- Keeps a screw's lower ball bearing down in its seat when the screw is pulled upward.
- Datum: the bearing's axis and the shelf's top face, with which the bearing is about flush.
- Bearing: 16 mm outside. The inner ring, up to 8.5 mm across, and an 8 mm screw turn and must not be touched.
- Two M3 screws come up through the shelf, 11.5 mm to each side of the axis, with their heads below.
- A fixed plate stands 14.5 mm from the axis; the line of screws is turned 25° from square to it.
- A carriage passes 10 mm from the axis, on a face square to that plate. A 14 mm nut comes down to 3.5 mm above the shelf.
- Pull: 150 N, if the carriage stalls on its lower stop.
- Dry, indoors; 1,500 needed yearly.

The screws' heads are below, so the retainer itself is tapped and needs no loose nuts. Stainless sheet 3 mm thick stays 0.5 mm under the ball nut and gives six turns of M3 for 75 N a screw. It is laser-cut flat, then drilled and tapped.

The 12.6 mm hole leaves a rim 1.7 mm wide over the bearing's outer ring and stays 2 mm clear of the inner one.

Outside, the ring is 19 mm across, which passes the carriage with 0.5 mm to spare. Tangents run from it to a 7 mm round ear at each screw, so the outline is a lozenge 30 mm long. With the line of screws turned, the nearer ear stays 0.6 mm clear of the fixed plate.

The part in OpenSCAD (millimetres):

```openscad
// Bearing retainer.

$fn = 96;

M3 = [3, 0.5, 2.5];
BEARING_SHOULDER = 12.6;
RETAINER_D = 19;
RETAINER_EAR_D = 7;
RETAINER_T = 3;
RETAINER_SCREW_R = 11.5;
SIDES = [-1, 1];

eps = 0.01;

// A lozenge: the ring on the bearing, with tangents to an ear at each end.
module retainer_outline() {
    difference() {
        hull() {
            circle(d = RETAINER_D);
            for (s = SIDES)
                translate([s * RETAINER_SCREW_R, 0])
                    circle(d = RETAINER_EAR_D);
        }
        circle(d = BEARING_SHOULDER);
    }
}

module retainer() {
    difference() {
        linear_extrude(height = RETAINER_T)
            retainer_outline();
        for (s = SIDES)
            translate([s * RETAINER_SCREW_R, 0, -eps])
                cylinder(d = M3[0], h = RETAINER_T + 2 * eps);
    }
}

retainer();
```
